The left eye of a toy robot should glow and sparkle when a small lamp behind it lights, and a child's finger must not push it in; 100,000 are needed a year. It goes from the front into a round hole whose axis runs straight back: 27.4 mm across at the rear, widening 0.6° toward the front, and ending at two ledges 1.3 mm thick that reach 2.5 mm inward. One is 8.6 mm wide, on the nose's side at the axis's height, with a tongue 5.6 mm wide that reaches 6.3 mm inward for the screw; the other runs from the crown round the ear's side to 7 mm below the axis. From the hole's axis and the ledges' front plane, a 2.3 by 8 mm tapping screw comes from behind, 10.2 mm toward the nose, through ledge and a 1 mm lamp board, and the eye's rim follows the face: its plane crosses the axis 10.2 mm in front, where the domed face itself would cross at about 11.3 mm, and leans back 18° toward the ear and 12° toward the crown.

Polycarbonate, tinted green but clear, stands knocks and lets the lamp through. I mould it as a cup whose rear edge stands on the ledges, so a push on the middle of the eye ends in the head and not in the screw. No ledge backs the lower edge. A push there, 7.7 mm outside the line between the ledges' lower ends, also pulls on the screw, 4.6 mm inside it: 50 N gives up to 50 × 7.7 / 4.6 = 84 N. The screw's 4 mm of full thread hold about 500 N, reckoned as half of π × 2.3 × 4 mm² in shear at 35 MPa. The ledge under the screw is weaker: 84 N, 3.5 mm from its root, would bend it at 84 × 3.5 / (8.6 × 1.3² / 6) = 121 MPa, more than the head's ABS bears. But it need give only 0.15 mm: the lens has 0.4 mm of play over the 12 mm to the front of the hole, so it tips by 0.4 / 12, about 2°, and then the hole's front edge takes the rest of the push.

The body is 27.25 mm across at the back and narrows 0.6° forward, so it drops into the hole. Its front is cut to the face's lean and ends in a rounded rim. Inside the rim the face is a shallow dome of prisms on a 4.2 mm grid, with a second, deeper set behind it. These break up the lamp's single point of light. The window is 1.2 mm thick at the prisms' corners and about 2.7 mm at their tips; the side wall is about 1.4 mm.

A 5 mm boss takes the screw. Its pilot is 2 mm, wide for a 2.3 mm screw, because polycarbonate cracks under lasting hoop stress.

The model, in CadQuery:

```python
"""Eye lens left, drawn where it sits in the robot: -y is the front, +x runs from nose to ear, z is up from the floor.
The hole's axis lies at x = 20.3, z = 176.4, and the ledges' front plane at y = -25.6."""

import math
import cadquery as cq

DRAFT = 1.0
POST = 5.0
EYE_X, EYE_Y, EYE_Z, EYE_D = 20.3, -35.8, 176.4, 27.4  # middle of the rim
EYE_OUT, EYE_UP, EYE_BACK = 0.33, 0.22, -25.6  # slopes of the rim; plane of the ledges on which the lenses sit
EYE_SCREWS, EYE_PILOT = [(s * (EYE_X - 10.2), EYE_BACK, EYE_Z) for s in (1, -1)], 2  # from behind, into a boss of each lens
FACET = 4.2  # prism grid of the lenses


def rod(d, start, length, draft=0.0):
    """A round feature toward the front that starts d across and narrows by the draft."""
    base, way = cq.Vector(*start), cq.Vector(0, -1, 0)
    end = d / 2 - length * math.tan(math.radians(draft))
    solid = cq.Solid.makeCone(d / 2, end, length, base, way) if draft else cq.Solid.makeCylinder(d / 2, length, base, way)
    return cq.Workplane(obj=solid)


def facets(x0, z0, columns, rows, face, back, height):
    """A grid of prisms on the surface y = face(x, z), their tips at that height toward +y; closed at y = back."""

    def node(i, k, rise=0):
        x, z = x0 + i * FACET, z0 + k * FACET
        return cq.Vector(x, face(x, z) + rise, z)

    def behind(p):
        return cq.Vector(p.x, back, p.z)

    sides = []
    for i in range(columns):
        for k in range(rows):
            ring = [node(i, k), node(i + 1, k), node(i + 1, k + 1), node(i, k + 1)]
            sides += [[a, b, node(i + 0.5, k + 0.5, height)] for a, b in zip(ring, ring[1:] + ring[:1])]
    rims = [
        [node(i, 0) for i in range(columns + 1)],
        [node(columns, k) for k in range(rows + 1)],
        [node(i, rows) for i in range(columns, -1, -1)],
        [node(0, k) for k in range(rows, -1, -1)],
    ]
    sides += [[*rim, behind(rim[-1]), behind(rim[0])] for rim in rims] + [[behind(rim[0]) for rim in rims]]
    faces = [cq.Face.makeFromWires(cq.Wire.makePolygon(side, close=True)) for side in sides]
    return cq.Workplane(obj=cq.Solid.makeSolid(cq.Shell.makeShell(faces)).fix())


def eye_face(x, z):
    """The domed face of the left eye."""
    dx, dz = x - EYE_X, z - EYE_Z
    return EYE_Y + EYE_OUT * dx + EYE_UP * dz - 2.2 + (dx * dx + dz * dz) / 66


def eye_prisms(deep, rise=FACET / 4):
    return facets(EYE_X - 3.5 * FACET, EYE_Z - 3.5 * FACET, 7, 7, lambda x, z: eye_face(x, z) + deep, -15, rise)


centre, way, screw = (EYE_X, EYE_Y, EYE_Z), (EYE_OUT, -1, EYE_UP), EYE_SCREWS[0]
front = (
    cq.Workplane("XZ")
    .moveTo(0, 4)
    .lineTo(11.4, 0.7)
    .threePointArc((13.4, 0.5), (15.6, -0.9))
    .lineTo(24, -3)
    .lineTo(24, -20)
    .lineTo(0, -20)
    .close()
    .revolve(360, (0, 0, 0), (0, 1, 0))
    .val()
    .moved(cq.Location(cq.Plane(origin=centre, normal=way)))
)

recess = rod(EYE_D - 5.2, (EYE_X, EYE_BACK, EYE_Z), 20).cut(eye_prisms(0.9, -0.5))
room = (
    rod(EYE_D - 2.8, (EYE_X, EYE_BACK + 1.6, EYE_Z), 20, DRAFT)
    .intersect(eye_prisms(2.1))
    .cut(rod(POST, (screw[0], screw[1] + 2, screw[2]), 20, -DRAFT * 0.6))
)

lens = (
    rod(EYE_D - 0.15, (EYE_X, EYE_BACK, EYE_Z), 20, DRAFT * 0.6)
    .intersect(cq.Workplane(obj=front))
    .cut(recess)
    .cut(room)
    .cut(rod(EYE_PILOT, screw, 10, DRAFT * 0.6))
)

result = lens
```
